Current from a toy quadcopter's removable battery reaches the circuit board through two identical sprung contacts, 200,000 a year. Each carries 5 A in the hover and 8.4 A at full throttle, under vibration, and sees many battery changes.

Datum: the board's underside, and the face of a plastic wall that stands below it. The board is 0.8 mm thick. It has two 1.6 mm solder holes per contact, 4.5 mm apart, with centres 0.15 mm in front of the wall's face. The wall supports the contact from 4.6 to 11.6 mm below the board.

The battery slides toward the wall and stops with its flat gilded plate 5.45 mm from it. The plate is reached through a window 8 mm wide, and spans 6.1 to 16.6 mm below the board. We want about 3 N on the plate. Nothing may hang lower than 20 mm below the board, just above the shell's floor. The solder must not carry the spring's force.

Three newtons in a gap of 5.45 mm calls for a long leaf folded up small, so the contact is a hairpin. Its back runs down the wall, turns at the bottom and comes up again at 28 degrees to a rounded nose. The battery presses the leg back to about 16 degrees, and the nose then meets the plate about 9 mm below the board. The back lies on the wall, so the solder carries only current. The lowest point is 19.7 mm down.

The strip is phosphor bronze, 6 x 0.3 mm, stamped and bent in a progressive die. With the battery in, the nose stands 10.3 mm above the lower bend, so the stress there is 3 x 10.3 / (6 x 0.3² / 6) = 340 MPa, which hard spring strip bears. The battery closes the hairpin by about 1.9 mm; force and travel are to be measured. A free leg at 16 degrees would put the nose just 5.45 mm from the wall, where it would only touch the plate, without force. At 28 degrees the free nose stands some 1.9 mm farther out, about 7.3 mm from the wall.

The path of some 32 mm has about 2 milliohms, or 0.14 W at 8.4 A. Two tails, 1.5 mm wide, go through the board and keep the leaf from twisting. Gold over nickel keeps the nose's resistance low.

CAD program (FreeCAD, mm):

```python
"""Spring contact. A hairpin, as it lies in the strip, open as it is before the battery closes it: two tails on -y, its nose toward +z. y runs down from the board's underside, z out from the wall's face. Its back lies on that wall, so that the solder carries only the current."""

import math
import FreeCAD as App
import Part
from FreeCAD import Vector

PLAY = 0.2  # between mouldings
CELL_T = 8
TAPE_T = 0.2
CELL_HEADROOM = 1.8
LATCH_T = 1.7
PACK_Y0 = -17
PACK_Z0 = -20.5
TRAY_T = 1
PACK_H = TRAY_T + TAPE_T + CELL_T + CELL_HEADROOM + LATCH_T
PACK_Z1 = PACK_Z0 + PACK_H
ROOF_T = 1
BAY_GAP = 0.3
ROOF_Z = PACK_Z1 + BAY_GAP
CONTACT_Y = -21.1
CONTACT_Z = -22.6
CONTACT_W = 6
CONTACT_T = 0.3
CONTACT_R = 0.9
CONTACT_FOOT = 0.4
CONTACT_LEAN = 16  # with the battery in
CONTACT_PRELOAD = 12  # the free leg leans out so much farther; the battery closes the hairpin by 1.9 mm
CONTACT_TIP = 1.5
CONTACT_TIP_ANGLE = 30
CONTACT_TAIL_W = 1.5
CONTACT_TAIL_L = 1.8
CONTACT_TAIL_X = (CONTACT_W - CONTACT_TAIL_W) / 2
PLATE_Y = PACK_Y0 + TRAY_T + PLAY  # the plates' faces, pushed back on their rests
PH_POST = 3.4  # JST PH
BOARD_T = 0.8
BOARD_TOP = ROOF_Z + ROOF_T + 1 + PH_POST
BOARD_Z = BOARD_TOP - BOARD_T
CONTACT_BACK = BOARD_Z - CONTACT_Z - CONTACT_R - CONTACT_T
CONTACT_REACH = PLATE_Y - CONTACT_Y + CONTACT_T / 2
CONTACT_LEG = (CONTACT_REACH - 2 * (CONTACT_R + CONTACT_T) - CONTACT_FOOT) / math.sin(math.radians(CONTACT_LEAN))


def polar(length, angle):
    """A vector in the YZ plane, its angle counted from +y toward +z."""
    a = math.radians(angle)
    return Vector(0, length * math.cos(a), length * math.sin(a))


middle_r = CONTACT_R + CONTACT_T / 2
half_t = CONTACT_T / 2

# each straight of the strip's middle line, and the bend that follows it
runs = [
    (CONTACT_BACK, 90),  # back, heel
    (CONTACT_FOOT, 90 - CONTACT_LEAN - CONTACT_PRELOAD),  # foot, knee
    (CONTACT_LEG, CONTACT_LEAN + CONTACT_TIP_ANGLE),  # leg, nose
    (CONTACT_TIP, 0),
]

point = Vector(-CONTACT_W / 2, 0, half_t)
angle = 0
edges = [Part.makeLine(point + polar(half_t, 90), point - polar(half_t, 90))]
for length, bend in runs:
    end = point + polar(length, angle)
    for side in (half_t, -half_t):
        shift = polar(side, angle + 90)
        edges.append(Part.makeLine(point + shift, end + shift))
    point = end
    if bend:
        centre = end + polar(middle_r, angle + 90)
        for r in (middle_r - half_t, middle_r + half_t):
            a, b, c = [centre + polar(r, angle - 90 + turn) for turn in (0, bend / 2, bend)]
            edges.append(Part.Arc(a, b, c).toShape())
        angle += bend
        point = centre + polar(middle_r, angle - 90)
shift = polar(half_t, angle + 90)
edges.append(Part.makeLine(point + shift, point - shift))

profile = Part.Face(Part.Wire(Part.sortEdges(edges)[0]))
strip = profile.extrude(Vector(CONTACT_W, 0, 0))

tails = [
    Part.makeBox(CONTACT_TAIL_W, CONTACT_TAIL_L, CONTACT_T, Vector(x - CONTACT_TAIL_W / 2, -CONTACT_TAIL_L, 0))
    for x in (CONTACT_TAIL_X, -CONTACT_TAIL_X)
]

result = strip.multiFuse(tails).removeSplitter()
Part.show(result)
```
